This part is the root of a ball-screw actuator in a robot's leg. It joins hip fork, screw bearing, housing and motor. The datum is the screw's axis (x = y = 0) and the plane z = 0, on which the housing's end stands; z points along the housing.

- Housing: 78 mm outside, 73 mm bore.
- Bearing pair: 12 × 32 × 20 mm, from z = −2 to 18, held by an M35 × 1.5 ring nut that ends at z = 30. A 22 mm lock nut on the hip side needs a space 30 mm wide for its socket.
- Two 12 mm guide rods at x = ±27.5, held by M6 screws from the hip side.
- Hip fork: four M5 screws at (±24.5, ±24.5), with 8 mm spigots.
- Motor: on z = 0, axis at y = 79.75, movable by 1 mm either way to tension a belt; 22 mm pilot, four M4 screws on a 16 mm radius.
- M8 × 1 switch at y = −26.5.
- Thrust 5.64 kN peak, both ways; rain gets in.
- 90 a year.

Bearing, housing and guide rods must line up, so their seats are milled in one set-up, in a single block of 6061-T6 that is then anodised.

The plate is 10 mm thick. A 72.8 mm spigot, 6 mm high, centres the housing. A 41 mm boss rises to z = 30 round the bearings. It can't be much wider, since the guide rods pass 1 mm outside it. A 3 mm lip behind the bearings takes thrust toward the hip: 5.64 kN / (π × 30 × 3 mm²) = 20 MPa. The boss's thread runs 4.5 mm past the ring nut's own thread, for the tap's lead.

On the hip side a recess of 30 × 5 mm admits the lock nut's socket. It would hold water, so a groove leads to a 4 mm drain beside the boss. The guide rods sit 8 mm deep.

The motor's pilot and screws have slots 2 mm longer than their width, for belt tension. A 4.5 mm recess sinks the screw heads. It is open toward the hip and the gearhead closes it below, so without a drain rain would stand up to 7 mm deep round the motor's screws and shaft. Two grooves lead the water away from the pilot's hole, 6 mm wide and 7 mm deep, so that they end level with the face of the motor's 3 mm pilot; only a few drops stay in the slots' play below that. One runs toward −y, the low side on a leg's two upper actuators, to a 4 mm through hole 31 mm from the motor's axis. There it just clears the 56 mm gearhead with the motor moved 1 mm toward it: 31 − 2 − 28 − 1 = 0 mm. Nearer the housing, the cable tie round the plate would cover part of it. The other runs toward +x, the low side on the lower actuator, and out through the plate's edge. Toward the motor the outline narrows to a faceted tip.

The model, in CadQuery:

```python
"""Drive plate. The origin is the hip's centre, on the screw's axis: the housing's end stands on z = 84 here, not on z = 0."""

import math
import cadquery as cq

LEAD_IN = 0.5
SLIP = 0.03
CLEAR = {3: 3.4, 4: 4.5, 5: 5.5, 6: 6.6, 8: 9}
TIE_HOLE = 6
YOKE_SCREW = 24.5
YOKE_PILOT_D, YOKE_PILOT_H = 8, 2  # spigots under its legs
PLATE_TOP, PLATE_BOTTOM, PLATE_R = 74, 84, 40
PLATE_TIP, PLATE_FACET, PLATE_HOLE_D, PLATE_HOLE_RADIUS = 34, 14, 3, 32.5
HOUSING_ID = 73
SPIGOT_H = 6
SPIGOT_D = HOUSING_ID - 0.2
BOSS_D, BOSS_END = 41, 114
THRUST_OD = 32
THRUST_LIP = 26
THRUST_FLOOR = PLATE_BOTTOM - 2
RING_NUT_D = 35
RING_NUT_PITCH = 1.5
RING_NUT_L = 7
BOSS_TAP, BOSS_CORE = RING_NUT_L + 3 * RING_NUT_PITCH, 14  # the tap's whole lead runs on past the nut
LOCK_NUT_ROOM = (30, 5)
DRAIN_AT, DRAIN_W, DRAIN_D = (-45, 23.5), 6, 4  # azimuth and radius: that room drains past the boss, on the low side of every limb
GUIDE_D = 12
GUIDE_X = 27.5
GUIDE_SINK = 8
SENSOR_Y = -26.5
SENSOR_D = 8
MOTOR_Y = 79.75  # the centre distance at which the 280 belt is tight
MOTOR_PILOT_D = 22
MOTOR_BOLT_RADIUS = 16
MOTOR_SLIDE = 2
MOTOR_RECESS = (42, 4.5)
MOTOR_DRAIN = (31, 7)  # its hole's distance from the motor's axis, and the depth of its grooves: down to the face of the motor's pilot


def polar(azimuth, radius):
    return radius * math.cos(math.radians(azimuth)), radius * math.sin(math.radians(azimuth))


def round_of(count, radius, start=0):
    return [polar(start + k * 360 / count, radius) for k in range(count)]


def both_halves(half):
    return [*half, *[(-x, y) for x, y in reversed(half)]]


YOKE_SCREWS = [(x * YOKE_SCREW, y * YOKE_SCREW) for x in (-1, 1) for y in (-1, 1)]
GUIDES = [(-GUIDE_X, 0), (GUIDE_X, 0)]
MOTOR_BOLTS = [(x, MOTOR_Y + y) for x, y in round_of(4, MOTOR_BOLT_RADIUS, 45)]
DRAIN = polar(*DRAIN_AT)
PLATE_HOLES = [(x, MOTOR_Y + y) for x, y in round_of(8, PLATE_HOLE_RADIUS, 22.5)[:4]]

tip = [(PLATE_TIP, MOTOR_Y + PLATE_FACET), (PLATE_FACET, MOTOR_Y + PLATE_TIP)]
x, y = polar(math.degrees(math.atan2(*tip[0][::-1]) - math.acos(PLATE_R / math.hypot(*tip[0]))), PLATE_R)
thickness = PLATE_BOTTOM - PLATE_TOP

spigot = (
    cq.Workplane("XY", origin=(0, 0, PLATE_BOTTOM))
    .circle(SPIGOT_D / 2)
    .extrude(SPIGOT_H)
    .faces(">Z")
    .edges()
    .chamfer(LEAD_IN)
)
boss = cq.Workplane("XY", origin=(0, 0, PLATE_BOTTOM)).circle(BOSS_D / 2).extrude(BOSS_END - PLATE_BOTTOM)

core_end = BOSS_END - BOSS_CORE
tap_end = BOSS_END - BOSS_TAP
core_r = (RING_NUT_D - RING_NUT_PITCH) / 2
bore = (
    cq.Workplane("XZ")
    .polyline(
        [
            (0, PLATE_TOP),
            (THRUST_LIP / 2, PLATE_TOP),
            (THRUST_LIP / 2, THRUST_FLOOR),
            (THRUST_OD / 2, THRUST_FLOOR),
            (THRUST_OD / 2, core_end - LEAD_IN),
            (THRUST_OD / 2 + LEAD_IN, core_end),
            (core_r, core_end),
            (core_r, tap_end),
            (RING_NUT_D / 2, tap_end),
            (RING_NUT_D / 2, BOSS_END),
            (0, BOSS_END),
        ]
    )
    .close()
    .revolve(360, (0, 0, 0), (0, 1, 0))
)
guide_sinks = (
    cq.Workplane("XY", origin=(0, 0, PLATE_BOTTOM + SPIGOT_H))
    .pushPoints(GUIDES)
    .circle((GUIDE_D + SLIP) / 2)
    .extrude(-GUIDE_SINK)
)

plate = (
    cq.Workplane("XY", origin=(0, 0, PLATE_TOP))
    .polyline(both_halves([(x, y), *tip]))
    .threePointArc((0, -PLATE_R), (x, y))
    .close()
    .extrude(thickness)
    .union(spigot)
    .union(boss)
    .cut(bore)
)

plate = (
    plate.pushPoints([(0, 0)])
    .circle(LOCK_NUT_ROOM[0] / 2)
    .cutBlind(LOCK_NUT_ROOM[1])
    .pushPoints([(DRAIN[0] / 2, DRAIN[1] / 2)])
    .slot2D(DRAIN_AT[1] + DRAIN_W, DRAIN_W, DRAIN_AT[0])
    .cutBlind(LOCK_NUT_ROOM[1])
    .pushPoints([DRAIN])
    .circle(DRAIN_D / 2)
    .cutBlind(thickness + SPIGOT_H)
    .cut(guide_sinks)
    .pushPoints(GUIDES)
    .circle(CLEAR[TIE_HOLE] / 2)
    .cutBlind(thickness)
    .pushPoints([(0, SENSOR_Y)])
    .circle(SENSOR_D / 2)
    .cutBlind(thickness + SPIGOT_H)
    .pushPoints(PLATE_HOLES)
    .circle(PLATE_HOLE_D / 2)
    .cutBlind(thickness)
    .pushPoints(YOKE_SCREWS)
    .circle(YOKE_PILOT_D / 2)
    .cutBlind(YOKE_PILOT_H + 0.5)
    .pushPoints(YOKE_SCREWS)
    .circle(5 / 2)
    .cutBlind(thickness + SPIGOT_H)
)

# the motor slides in these to tighten the belt
plate = (
    plate.pushPoints([(0, MOTOR_Y)])
    .slot2D(MOTOR_SLIDE + MOTOR_PILOT_D + 0.2, MOTOR_PILOT_D + 0.2, 90)
    .cutBlind(thickness)
    .pushPoints(MOTOR_BOLTS)
    .slot2D(MOTOR_SLIDE + CLEAR[4], CLEAR[4], 90)
    .cutBlind(thickness)
    .pushPoints([(0, MOTOR_Y)])
    .slot2D(MOTOR_SLIDE + MOTOR_RECESS[0], MOTOR_RECESS[0], 90)
    .cutBlind(MOTOR_RECESS[1])
)

outlet = (0, MOTOR_Y - MOTOR_DRAIN[0])
# the recess drains toward -y on an upper limb, and toward +x on a lower one
plate = (
    plate.pushPoints([(0, MOTOR_Y - MOTOR_DRAIN[0] / 2)])
    .slot2D(MOTOR_DRAIN[0] + DRAIN_W, DRAIN_W, 90)
    .cutBlind(MOTOR_DRAIN[1])
    .pushPoints([(PLATE_R / 2, MOTOR_Y)])
    .rect(PLATE_R, DRAIN_W)
    .cutBlind(MOTOR_DRAIN[1])
    .pushPoints([outlet])
    .circle(DRAIN_D / 2)
    .cutBlind(thickness)
)

result = plate
```
